On a grinding machine's feed shaft, a graduated dial and a ratchet can be turned to set the finished size. This knob then locks them, by clamping the handwheel's hub against them.

- Shaft end: M12 thread, from 2 to 18 mm in front of the hub's face.
- Hub face: flat, about 60 mm across. Behind, the hub bears on the dial at a mean radius of 22 mm.
- The handwheel's rim surrounds the knob: 196 mm inside, its front 12 mm ahead of the hub's face. A crank handle stands on the rim, no nearer than 91 mm to the axis.
- Slackened and tightened by hand without tools, at about 3 N m, several times a shift, with oily fingers.
- The dial must not slip while the wheel is fed against 300 N. Through a 2.5 mm screw and a 4:1 gear that is 0.03 N m, before friction.
- 30 a year.

Hand torque has to become enough clamping force, and M12 does that. With friction of 0.15, each newton of clamping force takes about 1.2 N mm in the thread, and 0.15 x 15 mm = 2.25 N mm under the nose, which rubs on the hub at a mean radius of about 15 mm: 3 N m / 0.00345 m = about 870 N. With the same friction at a radius of 22 mm, the hub then holds some 2.9 N m, far above what the feed needs.

The grip is 58 mm across and 26 mm long. It reaches 34 mm from the hub, so 22 mm of it stand in front of the rim where the hand can close round it. The crank handle stays 62 mm away from it.

A nose 44 mm across and 8 mm long bears on the hub and keeps the grip off it, which leaves room for fingertips behind. The thread is 21 mm deep and the shaft reaches only 18 mm, so the knob always tightens on the hub before it bottoms.

It is a turned part with milled flutes and a 2 mm chamfer on its nose, in free-cutting steel, because nothing here is highly stressed.

On a smooth grip, oily fingers would slip: 3 N m at a radius of 29 mm is about 100 N round the grip, and with friction of 0.15 the fingers would have to press with some 700 N in all, far more than they can. So the grip has six flutes along its whole length, 4 mm deep and cut to a radius of 8 mm, and the fingertips push on their sides. Shared by five fingertips, 100 N is about 20 N each. The flutes' long edges are rounded to 2 mm and the ends of the grip to 1 mm, so that they don't cut into the fingers.

The part in CadQuery (millimetres):

```python
"""Feed hub knob. z runs outward along the shaft, and the hub's face lies at z = 220."""

import cadquery as cq

PITCH = {4: 0.7, 5: 0.8, 6: 1, 8: 1.25, 10: 1.5, 12: 1.75, 16: 2, 24: 3}


def tapped(place, d, depth):
    """A blind thread down the z of a place, with the tap drill's run-out."""
    core = (d - PITCH[d]) / 2
    floor = depth + 3 * PITCH[d]
    thread = (
        cq.Workplane("XZ")
        .polyline([(0, 0), (d / 2, 0), (d / 2, -depth), (core, -depth), (core, -floor), (0, -floor - 0.6 * core)])
        .close()
        .revolve(360, (0, 0), (0, 1))
    )
    return cq.Workplane(obj=thread.val().moved(cq.Location(place)))


FEED_HUB_Z = (184, 220)
FLUTES, FLUTE_R, FLUTE_DEPTH = 6, 8, 4

# oily fingertips push on the sides of the flutes
flutes = (
    cq.Workplane("XY", origin=(0, 0, 228))
    .polarArray(58 / 2 - FLUTE_DEPTH + FLUTE_R, 0, 360, FLUTES)
    .circle(FLUTE_R)
    .extrude(254 - 228)
)
grip = (
    cq.Workplane("XY", origin=(0, 0, 228))
    .circle(58 / 2)
    .extrude(254 - 228)
    .cut(flutes)
    .edges("|Z")
    .fillet(2)
    .faces("<Z or >Z")
    .edges()
    .fillet(1)
)

# clamps the handwheel's hub against dial and ratchet
knob = (
    cq.Workplane("XY", origin=(0, 0, FEED_HUB_Z[1]))
    .circle(44 / 2)
    .extrude(228 - FEED_HUB_Z[1])
    .faces("<Z")
    .edges()
    .chamfer(2)
    .union(grip)
)
underside = cq.Plane(origin=(0, 0, FEED_HUB_Z[1]), xDir=(1, 0, 0), normal=(0, 0, -1))
knob = knob.cut(tapped(underside, 12, 21))

result = knob
```
